Two small bearings sit in a housing and have to be clamped by their outer rings against a shoulder. Depths count from the housing's front face, which bolts flat against another part, so nothing may stand out of it. A recess 24 mm across is 4.4 mm deep. From its floor a 13 mm bore leads to the first outer ring, whose face lies at 6 mm and is flat from 10.6 to 12.7 mm diameter. The bearing pair may be up to 0.5 mm narrower than nominal and must still be clamped. Four M2 threads, 5.2 mm deep, lie on an 18 mm circle in the recess floor. A 7 mm screw collar turns through the middle, and with it the first inner ring, 7.7 mm across, whose face also lies at 6 mm. Thrust on the outer ring reaches 500 N outward when the motor stalls. Build quantity is 500 a year.

The clamp must end on the bearing, never on the recess floor. So the nose is 2.2 mm long where the depth is only 1.6 mm, which leaves 0.6 mm free under the flange. With the narrowest pair 0.1 mm still remains.

The nose is 12.97 mm across to slide in the 13 mm bore. Its 10.5 mm hole keeps it off the inner ring and the turning collar. The flange is 23.6 mm across and 3.5 mm thick, and its front lies 0.3 mm below the housing's face. Counterbores 2.2 mm deep sink the four M2 heads.

At a stall each screw takes 500 / 4 = 125 N, or 60 MPa. Nose, seat and bore are turned in one chucking from free-cutting steel, so the nose presses squarely. The front is faced and drilled on the mill, and the part is blackened against rust.

The part in FreeCAD (millimetres):

```python
"""Retainer. Along z; origin on the back of its flange."""

import math
import FreeCAD as App
import Part
from FreeCAD import Vector

CLEAR = {2: 2.4, 2.5: 2.9, 3: 3.4, 4: 4.5}  # clearance holes
HEAD_ROOM = {2: 4.2, 3: 6.35, 4: 7.938}  # counterbores
LEAD_IN = 0.3  # chamfer of seats, spigots and shaft ends
SLIP = 0.03  # play of a spigot, off the shaft
BEARING_OD = 13
RETAINER_D, RETAINER_T, RECESS_L = 24, 3.5, 4.4
RETAINER_GAP = 0.6  # under its flange, so that its nose clamps the outer rings of the narrowest pair too
RETAINER_BORE, RETAINER_PLAY = 10.5, 0.4
RETAINER_TAP = 2
RETAINER_CIRCLE = 18
RETAINER_BORE_H = 2.2
BEARING_X = 6  # from the housing's front to the first bearing


def square(side):
    return [(a * side / 2, b * side / 2) for a, b in ((-1, -1), (1, -1), (1, 1), (-1, 1))]


def turned(outline):
    """A solid of revolution about z, from its outline as (diameter, z)."""
    points = [Vector(d / 2, 0, z) for d, z in outline]
    face = Part.Face(Part.makePolygon(points + points[:1]))
    return face.revolve(Vector(0, 0, 0), Vector(0, 0, 1), 360)


RETAINER_X = RECESS_L - RETAINER_GAP
RETAINER_NOSE = BEARING_X - RETAINER_X
RETAINER_HOLES = square(RETAINER_CIRCLE / math.sqrt(2))
RETAINER_OUTLINE = [  # (diameter, z), from the nose that bears on the outer ring to the front
    (BEARING_OD - SLIP - 2 * LEAD_IN, RETAINER_NOSE), (BEARING_OD - SLIP, RETAINER_NOSE - LEAD_IN), (BEARING_OD - SLIP, 0),
    (RETAINER_D - RETAINER_PLAY - 2 * LEAD_IN, 0), (RETAINER_D - RETAINER_PLAY, -LEAD_IN), (RETAINER_D - RETAINER_PLAY, -RETAINER_T)]

retainer = turned([(RETAINER_BORE, -RETAINER_T), (RETAINER_BORE, RETAINER_NOSE), *RETAINER_OUTLINE])
for x, y in RETAINER_HOLES:
    front = Vector(x, y, -RETAINER_T)
    retainer = retainer.cut(Part.makeCylinder(CLEAR[RETAINER_TAP] / 2, RETAINER_T, front))
    retainer = retainer.cut(Part.makeCylinder(HEAD_ROOM[RETAINER_TAP] / 2, RETAINER_BORE_H, front))

result = retainer
Part.show(result)
```
